A small potentiometer reads one link of a gripper. It must hang over the link's pivot screw, with its shaft pointing down into the screw's hexagon socket. Please design its holder.

Heights are from the palm's face, and positions from the wrist axis: forward, then sideways. The palm has an M3 thread at (30, 11). The pivot is at (28, 30), and its screw head ends 6.7 mm up. The potentiometer's seat must be 10 mm up; it has an M6 x 0.5 bush, 2 mm long. The link swings about the pivot and comes no nearer to the middle than 24 mm sideways. A pull wire passes within 3 mm of the middle, so stay clear of it.

The shaft must be able to find its own centre before things are tightened. Loads are only those of a light cable. Ten a year.

Foot and seat lie at different heights on either side of the moving link's edge, so a strip bent twice into a Z joins them. It is cut by laser from 1.5 mm sheet of 5052, an aluminium that takes a bend with an inside radius of 1.5 mm.

The foot starts 6 mm from the middle, clear of the wire. The riser stands 19.5 to 21 mm out, 3 mm short of the link. The upper leg has its top at 10 mm, so its underside passes 1.8 mm above the screw's head.

The bush screws straight into the leg, which gives three turns of M6 x 0.5 and needs no nut in the narrow gap below. One M3 screw in a 3.4 mm hole holds the foot. It is tightened last, once the shaft has centred itself in the socket. The hole gives the screw 0.2 mm of play each way, but two bends of ±0.2 mm can put the bush 0.4 mm off. So the bush's hole is drilled and tapped after bending, 19 mm outward and 2 mm back from the screw's hole.

At 14 mm wide, the strip leaves 3 mm on one side of the bush and 5 mm on the other.

The model, in FreeCAD:

```python
"""Pot strap. Bent twice; it holds the grip potentiometer over a pivot screw, and is tightened once the shaft has centred it.

The origin is on the wrist axis, in the middle of the palm's width and thickness: the palm's face is at Z = 6, forward is +X and sideways is -Y."""

import FreeCAD as App
import Part
from FreeCAD import Vector

CLEAR = {2.5: 2.9, 3: 3.4, 4: 4.5, 5: 5.5, 6: 6.6, 8: 9}
POT_BUSH = 6
PALM_T = 12
PIVOT_X = 28
PIVOT_Y = 30
STRAP_SCREW = (30, -11)
POT_STRAP_X, POT_STRAP_Y, POT_STRAP_T, POT_STRAP_TOP = (22, 36), (-6, -21, -37), 1.5, 16


def hole(x, y, top, d, depth):
    """A drilled, reamed or tapped hole."""
    return Part.makeCylinder(d / 2, depth, Vector(x, y, top), Vector(0, 0, -1))


def bend_edges(shape, x, *corners):
    """The edges along X whose middles are at x and the corners (y, z)."""
    middles = [Vector(x, y, z) for y, z in corners]
    return [e for e in shape.Edges if any(e.CenterOfMass.distanceToPoint(m) < 1e-4 for m in middles)]


(x0, x1), (foot, riser, end), low, t = POT_STRAP_X, POT_STRAP_Y, PALM_T / 2, POT_STRAP_T

side = [
    (foot, low), (foot, low + t), (riser + t, low + t), (riser + t, POT_STRAP_TOP),
    (end, POT_STRAP_TOP), (end, POT_STRAP_TOP - t), (riser, POT_STRAP_TOP - t), (riser, low),
]
profile = Part.makePolygon([Vector(x0, y, z) for y, z in side + side[:1]])
strap = Part.Face(profile).extrude(Vector(x1 - x0, 0, 0))

# The bends, inside and outside
middle = (x0 + x1) / 2
strap = strap.makeFillet(t, bend_edges(strap, middle, (riser + t, low + t), (riser, POT_STRAP_TOP - t)))
strap = strap.makeFillet(2 * t, bend_edges(strap, middle, (riser + t, POT_STRAP_TOP), (riser, low)))

# The rounded corners of both ends
corners = [e for e in strap.Edges if abs(e.Length - t) < 1e-4 and abs(e.BoundBox.ZLength - t) < 1e-4]
strap = strap.makeFillet(4, corners)

strap = strap.cut(hole(STRAP_SCREW[0], STRAP_SCREW[1], low + t, CLEAR[3], t))
strap = strap.cut(hole(STRAP_SCREW[0], STRAP_SCREW[1] - 5, low + t, 2, t))
strap = strap.cut(hole(PIVOT_X, -PIVOT_Y, POT_STRAP_TOP, POT_BUSH, t))

result = strap
Part.show(result)
```
